Please close the open ends of a drone's landing skids. They are carbon tubes, 16 mm outside and 14 mm inside, and the bores vary slightly. Mud and water should stay out, and the cut edge should not scratch anyone.

The plug goes in by hand and stays in by itself through landings and transport. It carries no load. After it, a foam sleeve with a 15 mm bore is stretched over the tube from the same end, so nothing may stand out beyond the tube's outside. The sleeve ends 5 mm past the tube. Sunlight, rain and frost are normal. There are four ends per drone, 800 a year, and only a simple mould is affordable.

Rubber grips a bore that varies, and EPDM stands sun, frost and water. For 800 a year a plain compression mould is enough, parted at the underside of the head.

The shank is 14.5 mm across, so it is squeezed by 0.5 mm in the 14 mm bore, and it is 10 mm long. Its last 1.5 mm taper to 13.1 mm, which lets it start by hand. It is hollow, 9 mm inside, so that a 2.75 mm wall gives way instead of a solid lump. The hollow opens slightly toward its mouth, to leave the core.

The head is 15.4 mm across. It covers most of the tube's cut edge yet stays inside the 16 mm outline, and the foam slides over it. At 2.5 mm thick, with a rounded rim, it ends well within the sleeve's 5 mm.

The model, in build123d:

```python
"""Skid plug."""

from build123d import *

PLUG_D, PLUG_L, PLUG_HEAD_D, PLUG_HEAD, PLUG_HOLLOW = 14.5, 10, 15.4, 2.5, 9
Z = Vector(0, 0, 1)


def outline(*corners):
    """A face through corners (x, y) or (x, y, radius)."""
    with BuildSketch() as face:
        with BuildLine():
            Polyline(*[c[:2] for c in corners], close=True)
        make_face()
        for c in corners:
            if len(c) == 3:
                fillet(face.vertices().sort_by_distance((*c[:2], 0))[0], c[2])
    return face.sketch


def turn(profile, at=(0, 0, 0), along=Z, mode=Mode.ADD):
    """Revolves a profile of (radius, height) about a line."""
    plane = Plane(at, z_dir=along)
    revolve(plane * (Plane.XZ * outline(*profile)), Axis(at, along), mode=mode)


with BuildPart() as piece:
    turn([(0, PLUG_HEAD), (PLUG_HEAD_D / 2, PLUG_HEAD, 1), (PLUG_HEAD_D / 2, 0), (PLUG_D / 2, 0), (PLUG_D / 2, 1.5 - PLUG_L), (PLUG_D / 2 - 0.7, -PLUG_L),
          (PLUG_HOLLOW / 2 + 0.2, -PLUG_L), (PLUG_HOLLOW / 2, 0, 1), (0, 0)])

result = piece.part
```
